The upper shell of a 550 g toy robot's foot, 100,000 a year, must survive 1 m falls. From the floor under the foot's centre (x outward, z up), it meets a sole with an oval 74 x 100 mm rim at z 7.6 and seats for 2.6 mm screws from below at (-29.5, 0, 8.5), (29, 0, 14) and (9.5, ±40, 14), and holds down 2 mm pins along x at (-17, ±36, 5.4), 10 mm long with 4 mm wide, 10 mm rollers. The robot's body has a flat through (5.5, 0, 48) that falls inward at 40 degrees to z 18.6, a hip piece with an 8.7 x 27.7 mm oval foot, 2.1 mm pilot holes at y ±9 and a lead through it stands at (-7.5, 0, 32.6), and a gearbox inside reaches z 30.5 near y 28, but no more than z 27.4 under the screws of the hip piece.

Falls call for a tough, rounded shell, so I mould an ABS dome with 2 mm walls. It rises to about 48 mm and is cut away along the body's 40 degree flat.

The hip piece stands in an oval pocket of 9.2 x 28.2 mm, with 0.25 mm of play a side and a 1.8 mm floor. Two screws from below hold the piece down, and the pocket's wall catches it in a hard knock. The floor's underside is at 30.8 mm, just over the gearbox, and a slot passes the lead. The screws' heads hang 2.2 mm lower, to 28.6 mm, and clear the gearbox there by 1.2 mm.

Four 5.5 mm bosses meet the sole's seats. Over each roller pin, two 1.2 mm ribs end 0.05 mm above the steel, one on each side of the roller, so the pins need no fixing. A cross web keeps these tall ribs from buckling. A band 1.8 mm high stands 0.25 mm out round the rim.

The model, in FreeCAD:

```python
"""Foot dome, drawn in the left foot's place: x runs from the robot's middle, so the foot's centre is at x 42.5; z is up from the floor."""

import math
import FreeCAD as App
import Part
from FreeCAD import Vector

WALL = 2
RIB = 1.2
DRAFT = 1
RIB_DRAFT = 0.6
PLAY = 0.1
SIDES = LEFT, RIGHT = 1, -1
X, Y, Z = Vector(1, 0, 0), Vector(0, 1, 0), Vector(0, 0, 1)
SHELL_SCREW = {"d": 2.6, "pilot": 2.1, "boss": 5.5, "floor": 1.8}
CROTCH_Z = 18.6
FOOT_X = 42.5
FOOT_HALF = 37
FOOT_Z = 7
FOOT_HIGH = 41.5
SEAM_Z = 7.6
FOOT_BAND = (0.25, 1.8)  # how far the band round the dome's rim stands out, and its height
FOOT_LONG, FOOT_FULL = 50, 2.1
HIP_CORNER, HIP_SLOPE = (48, 48), 40
HIP_X = 35
HIP = (4.5, 14)
HIP_Z = 32.6
HIP_SCREWS = [Vector(HIP_X, s * 9, HIP_Z) for s in SIDES]
SOLE_SCREWS = [Vector(13, 0, 8.5), Vector(71.5, 0, 14), Vector(52, 40, 14), Vector(52, -40, 14)]
IDLER_X = 25.5
IDLER_Y = 36
IDLER_D = 10
IDLER_LIFT = 0.4
IDLER_Z = IDLER_D / 2 + IDLER_LIFT
PIN_D = 2


def lean(length, draft=DRAFT):
    return length * math.tan(math.radians(draft))


def turned(at, way, profile):
    """The solid of a profile of radius and height about the line from at along way."""
    points = [Vector(r, 0, h) for r, h in profile]
    face = Part.Face(Part.makePolygon(points + points[:1]))
    solid = face.revolve(Vector(0, 0, 0), Z, 360)
    return solid.transformed(App.Placement(at, App.Rotation(Z, way)).toMatrix())


def post(tip, way, d, length=50, draft=RIB_DRAFT):
    """A round post or bore of diameter d at its tip, which widens along way."""
    return turned(tip, way, [(0, 0), (d / 2, 0), (d / 2 + lean(length, draft), length), (0, length)])


def pilot(tip, way, screw, depth):
    """The pilot hole of a tapping screw, with its lead-in."""
    r = screw["pilot"] / 2
    return turned(tip, way, [(0, -0.2), (r + 0.5, -0.2), (r, 0.3), (r - lean(depth, 0.5), depth), (0, depth)])


def boss(tip, way, screw, length=40):
    return post(tip, way, screw["boss"], length).cut(pilot(tip, way, screw, length + 1))


def rib(tip, way, across, wide, high, length=45, draft=RIB_DRAFT):
    """A rib or slot, wide along across and high at its tip, which thickens along way."""
    along = way.cross(across)
    ends = []
    for g, h in ((0, 0), (lean(length, draft), length)):
        c, a, b = tip + way * h, across * (wide / 2 + g), along * (high / 2 + g)
        ends.append(Part.makePolygon([c - a - b, c + a - b, c + a + b, c - a + b, c - a - b]))
    return Part.makeLoft(ends, True, True)


def oval_post(tip, half_x, half_y, length, draft=DRAFT):
    ends = []
    for g, h in ((0, 0), (lean(length, draft), length)):
        c = tip + Z * h
        ellipse = Part.Ellipse(c + Y * (half_y + g), c - X * (half_x + g), c)
        ends.append(Part.Wire([ellipse.toShape()]))
    return Part.makeLoft(ends, True, True)


def past(point, normal):
    """All that lies past a flat face."""
    box = Part.makeBox(400, 400, 200, Vector(-200, -200, 0))
    return box.transformed(App.Placement(point, App.Rotation(Z, normal)).toMatrix())


def closed(points):
    curve = Part.BSplineCurve()
    curve.interpolate(Points=points, PeriodicFlag=True, Parameters=[float(k) for k in range(len(points) + 1)])
    return Part.Wire([curve.toShape()])


def oval(x, z, half_x, half_y, full):
    """A level section; full is 2 for an ellipse and more for a squarer one."""
    ways = [(math.sin(k * math.pi / 12), math.cos(k * math.pi / 12)) for k in range(24)]
    reach = [(abs(c) ** full + abs(s) ** full) ** (-1 / full) for c, s in ways]
    return closed([Vector(x + half_x * r * c, half_y * r * s, z) for r, (c, s) in zip(reach, ways)])


def hip(side):
    """The flat where torso and foot meet: its z points into the foot."""
    out = Vector(side * math.sin(math.radians(HIP_SLOPE)), 0, -math.cos(math.radians(HIP_SLOPE)))
    return App.Placement(Vector(side * HIP_CORNER[0], 0, HIP_CORNER[1]), App.Rotation(Z, out))


def dome(depth):
    rises = [math.radians(a) for a in range(-3, 85, 6)]
    sections = [oval(FOOT_X, FOOT_Z + (FOOT_HIGH - depth) * math.sin(t), (FOOT_HALF - depth) * math.cos(t), (FOOT_LONG - depth) * math.cos(t), FOOT_FULL) for t in rises]
    flat = hip(LEFT)
    seat = past(flat.multVec(Z * depth), flat.Rotation.multVec(Z * -1))
    seat = seat.common(past(Z * (CROTCH_Z - PLAY - depth), Z))
    return Part.makeLoft(sections, True, False, False, 8).cut(seat)


def hip_pocket(grow):
    return oval_post(Vector(HIP_X, 0, HIP_Z - grow), HIP[0] + PLAY + 0.8 * grow, HIP[1] + PLAY + 0.8 * grow, 14)


def cable_way(z, length):
    return rib(Vector(HIP_X, 0, z), Z, X, 5.2, 10.6, length)


pin_top = IDLER_Z + PIN_D / 2 + 0.05
inner = [boss(p, Z, SHELL_SCREW, 30) for p in SOLE_SCREWS] + [hip_pocket(SHELL_SCREW["floor"])]
inner += [rib(Vector(IDLER_X + s * 3.7, t * IDLER_Y, pin_top), Z, X, RIB, 4, 30) for s in SIDES for t in SIDES]  # these hold the idler pins down
inner += [rib(Vector(IDLER_X, t * IDLER_Y, IDLER_Z + IDLER_D / 2 + 1), Z, X, 7.4, RIB, 25) for t in SIDES]  # webs that keep them from buckling
foot = inner[0].multiFuse(inner[1:]).common(dome(WALL / 2))

out, high = FOOT_BAND
band = Part.makeLoft([oval(FOOT_X, SEAM_Z + up, FOOT_HALF + out - lean(up, 3), FOOT_LONG + out - lean(up, 3), FOOT_FULL) for up in (-0.5, high)], True, True)
shell = dome(0).fuse(band).cut(dome(WALL)).common(past(Z * SEAM_Z, Z))
foot = foot.fuse(shell).removeSplitter()

for hole in [hip_pocket(0), cable_way(HIP_Z - 3, 4)] + [post(p + Z, Z * -1, SHELL_SCREW["d"] + 0.3, 4, 0) for p in HIP_SCREWS]:
    foot = foot.cut(hole)

result = foot.removeSplitter()
Part.show(result)
```
